A compass fin stands on the sloping rear face of a drone's formed plastic lid, whose skin is only 1.4 mm thick, and people will catch it with a sleeve or a hand. This piece backs the skin from inside so that such a knock, taken as 50 N at 120 mm from the fin's foot, does not tear the lid; two M3 screws 42 mm apart along the slope pass through it into the middle of the fin's foot, which is about 28 mm thick from side to side, with a 9 mm hole for a 2.6 mm cable midway between them. The flat inside the lid is at least 160 mm wide and 110 mm long, every gram there sits high on the aircraft, and 150 are needed a year.

A knock of 50 N at 120 mm gives 6 N m. Along the slope it is taken between two screws 42 mm apart, and that is over 140 N under one small head. From the side it is worse: the fin tips on the edge of its foot, 14 mm from both screws, and 6 N m over 14 mm is about 430 N, or 215 N under each head, on 1.4 mm of plastic. The skin needs a stiff plate that spreads the pull.

I use 2 mm phenolic laminate, routed. It is stiffer than the lid, light, and not magnetic, which matters beneath a compass.

The plate is 80 x 84 mm. Its edges lie about 40 mm from the middle of the cable hole, so the lid is bent over a wide area instead of at the screws, and it stays inside the flat. The corners have a 16 mm radius, because a sharp corner would press a crease into the skin.

Two 3.4 mm holes pass the screws and a 9 mm hole passes the cable.

CAD program (CadQuery, mm):

```python
"""Fin doubler."""

import cadquery as cq

CLEAR_M3 = 3.4
FIN_SCREWS, FIN_CABLE, FIN_CABLE_D = (48, 90), 69, 9  # down the rear slope from the ridge
DOUBLER, DOUBLER_T = (80, 84), 2  # spreads a knock on the fin over the lid

doubler = (
    cq.Workplane("XY")
    .rect(*DOUBLER)
    .extrude(DOUBLER_T)
    .edges("|Z")
    .fillet(16)
)
doubler = doubler.cut(cq.Workplane("XY").circle(FIN_CABLE_D / 2).extrude(DOUBLER_T))
doubler = doubler.cut(
    cq.Workplane("XY")
    .pushPoints([(0, down - FIN_CABLE) for down in FIN_SCREWS])
    .circle(CLEAR_M3 / 2)
    .extrude(DOUBLER_T)
)

result = doubler
```
